Dirty water from a robot's squeegee shoots into a tank through a 38 mm spigot. I want a lift-out basket in front of it that catches screws, labels and string. Heights are from the ledge it hangs on, at the floor of its pockets, x from the spigot's axis, y from the middle of the tank's mouth.

The mouth is 115 mm wide in y, and in x it is free to 35 mm on one side. The ledge has two pockets, 1.5 mm deep, reaching to y = ±63, 45 mm wide at the front and 25 mm at the rear. The spigot comes from the rear, 59 mm below the ledge, and ends at y = 51. Under the spigot the tank is free for another 150 mm. Flat perforated end plates will close its two sides, and end 3.5 mm above the ledge, 1.3 mm under the tank's cap. Someone new empties it every day, with wet hands, and it must only go in the right way round. 200 a year.

I make the body as one strip of 1 mm stainless 304, laser cut, with the lips bent over and the middle rolled to a trough. It is 64 mm long, 95 mm across its walls and about 124 mm deep, so it lifts past the spigot with 3.5 mm to spare and leaves room for rubbish below the jet. The 39 mm bends leave no corner for string to lodge in.

The rear wall has a 48 × 50 mm window in line with the spigot. That is larger all round than the 38 mm jet, so the water goes in and not down the outside.

The lips begin the sorting: 44 mm wide in front and 24 mm behind, to match the pockets. Turned round, the wide lip can't enter the narrow pocket. That alone isn't enough: it then lies only 1.5 mm high, so the basket would still hang there with its blank wall to the jet. As the other lip stays down in its pocket, the end plates rise by just under 1.3 mm, and the cap would close over them. So a stop stands on the outside of the front wall, at the spigot's height: a 30 mm wide piece of the same sheet, bent and welded on at both ends. It reaches to y = -56.5, 1 mm short of the mouth's edge, and its top slopes so that it doesn't catch on the way out. On a turned basket it lands on the spigot, which ends at y = 51, and holds that side about 25 mm high, so the cap can't close. Pushed 5.5 mm forward to pass the spigot, a turned basket finds no hold at the rear: its wide lip then ends at y = 57, and the ledge begins at 57.5, so that side drops and the basket lies askew in plain sight. Those 0.5 mm are little for a moulded tank: try a turned basket in the first one, and if its wide lip catches, make that lip 1 mm shorter. The model below is of the body and its stop, without the end plates. The flat strip at the bottom has fourteen 4 mm holes, and the end plates drain the rest. It is tumbled, because bare laser edges would cut wet fingers.

The part in CadQuery (millimetres):

```python
"""Debris basket. A perforated trough, with a window in line with the suction spigot, and a stop on its front wall.
Here z = 0 is the middle of the bottom sheet, 123 below the ledge; NECK_TOP, PORT_Z, BASKET_Z and LIP_Z are heights above the floor that the robot stands on."""

import cadquery as cq

NECK_TOP = 992
PORT_Z = 934
BASKET, BASKET_Z, BASKET_LIPS, LIP_Z, LIP_REACH = (64, 94, 80), 870, (44, 24), NECK_TOP + 1, 62.5  # the lips differ, and lie in the ledge's pockets
STOP_W, STOP_REACH = 30, 56.5  # a turned basket lands on the spigot with its stop

w, d, _ = BASKET
lip, r = LIP_Z - BASKET_Z + 0.5, d / 2 - 8
port, stop = PORT_Z - BASKET_Z, STOP_REACH - 0.5  # the spigot's height, and the middle of the stop's sheet
inner, outer = d / 2 - 0.5, d / 2 + 0.5  # the two sides of the wall's sheet

# half of the trough, from the middle of the bottom to the end of the lip
trough = (
    cq.Workplane("YZ")
    .moveTo(0, -0.5)
    .lineTo(inner - r, -0.5)
    .tangentArcPoint((outer, r + 0.5), relative=False)
    .lineTo(outer, lip - 1.5)
    .tangentArcPoint((outer + 1, lip - 0.5), relative=False)
    .lineTo(LIP_REACH, lip - 0.5)
    .lineTo(LIP_REACH, lip + 0.5)
    .lineTo(outer + 1, lip + 0.5)
    .tangentArcPoint((inner, lip - 1.5), relative=False)
    .lineTo(inner, r + 0.5)
    .tangentArcPoint((inner - r, 0.5), relative=False)
    .lineTo(0, 0.5)
    .close()
    .extrude(w / 2, both=True)
    .mirror("XZ", union=True)
)

# the stop, welded on
bracket = (
    cq.Workplane("YZ")
    .polyline([
        (-d / 2 - 0.4, port + 18.3),
        (-stop - 0.5, port + 6 + 1 / 6),
        (-stop - 0.5, port - 6.5),
        (-d / 2, port - 6.5),
        (-d / 2, port - 5.5),
        (-stop + 0.5, port - 5.5),
        (-stop + 0.5, port + 6 - 1 / 6),
        (-d / 2 + 0.4, port + 17.7),
    ])
    .close()
    .extrude(STOP_W / 2, both=True)
    .edges("|X and <Y")
    .fillet(2)
    .edges("|X")
    .edges(cq.selectors.BoxSelector((-1, -stop + 0.4, port - 7), (1, -stop + 0.6, port + 7)))
    .fillet(1)
)
part = trough.union(bracket)

for hand, width in zip((-1, 1), BASKET_LIPS):
    for x in (1, -1):
        part = part.cut(
            cq.Workplane("XY", origin=(x * (w + width / 2) / 2, hand * d / 2, lip - 8))
            .box(w - width / 2, d, 9, centered=(True, True, False))
        )

window = (
    cq.Workplane("XY", origin=(0, d / 2, port + 2))
    .box(w - 16, 4, 50)
    .edges("|Y")
    .fillet(6)
)
holes = cq.Workplane("XY").rarray(8, 8, 7, 2).circle(2).extrude(2, both=True)

result = part.cut(window).cut(holes)
```
